The upper bearing of a 24,000 rpm spindle is held softly, yet its outer ring must slide along the axis under a spring. Please design the piece between the bearing and the rubber.

Heights run up from the bearing's lower face. The outer ring is 42 mm in diameter and 12 mm wide. On top of it stands a wave spring, 35 to 41.6 mm in diameter, 5 mm high when it gives its 70 N; your piece takes the spring's push. Outside, two rubber rings of 2 mm cord and 47 mm bore grip it at 3.5 and 9 mm height, in a fixed seat of 47.2 mm bore. The seat's roof is at 19.8 mm. A rubber ring, 42 mm bore and 1.5 mm cord, goes between your piece and that roof.

Oil jets from the shaft at 14.5 mm must reach the bearing, and a 33 mm disc turns above 17.5 mm. Everything may warm by 50 K. Yearly need: 300.

The sliding fit decides the material. The bore is 42.02 mm, so the outer ring has 0.02 mm of play. An aluminium sleeve would open by a further 0.02 mm over 50 K and let the bearing rattle. 17-4PH grows almost as bearing steel does, so the play stays.

I turn the sleeve and grind the bore, which runs straight for 17 mm: 12 for the bearing and 5 for the spring. Above it a lip 2.5 mm thick, with a 35 mm hole, takes the spring's push and leaves the turning disc 1 mm of room all round. The jets spray inside the spring and wet the bearing from above.

Outside it is 47 mm in diameter, to suit the rubber rings, and 19.5 mm high, 0.3 mm short of the roof. A step 1 mm deep, down to 42 mm diameter, holds the upper rubber ring in place. Chamfers of 0.8 mm, inside at the foot and outside at the top, let bearing and rubber slip on without cuts.

The model, in CadQuery:

```python
"""Bearing sleeve. It lies in the upper dampers; the outer ring slides in its oiled bore, under the spring that bears on its lip"""

import cadquery as cq

TOP_BEARING_D = 42
TOP_BEARING_WIDTH = 12
SLIDE = 0.02
SLEEVE_RING_BORE = 42
SLEEVE_STEP = 1
SPRING_H = 5
OIL_ROOM = 35
SLEEVE_D = 47
SLEEVE_H = 19.5

sleeve = (
    cq.Workplane("XY")
    .circle(SLEEVE_D / 2)
    .extrude(SLEEVE_H - SLEEVE_STEP)
    .faces(">Z").edges().chamfer(0.8)
    .faces(">Z").workplane()
    .circle(SLEEVE_RING_BORE / 2)
    .extrude(SLEEVE_STEP)
    .faces(">Z").workplane()
    .hole(OIL_ROOM)
    .faces("<Z").workplane()
    .hole(TOP_BEARING_D + SLIDE, TOP_BEARING_WIDTH + SPRING_H)
    .faces("<Z").edges(cq.selectors.RadiusNthSelector(0)).chamfer(0.8)
)

result = sleeve
```
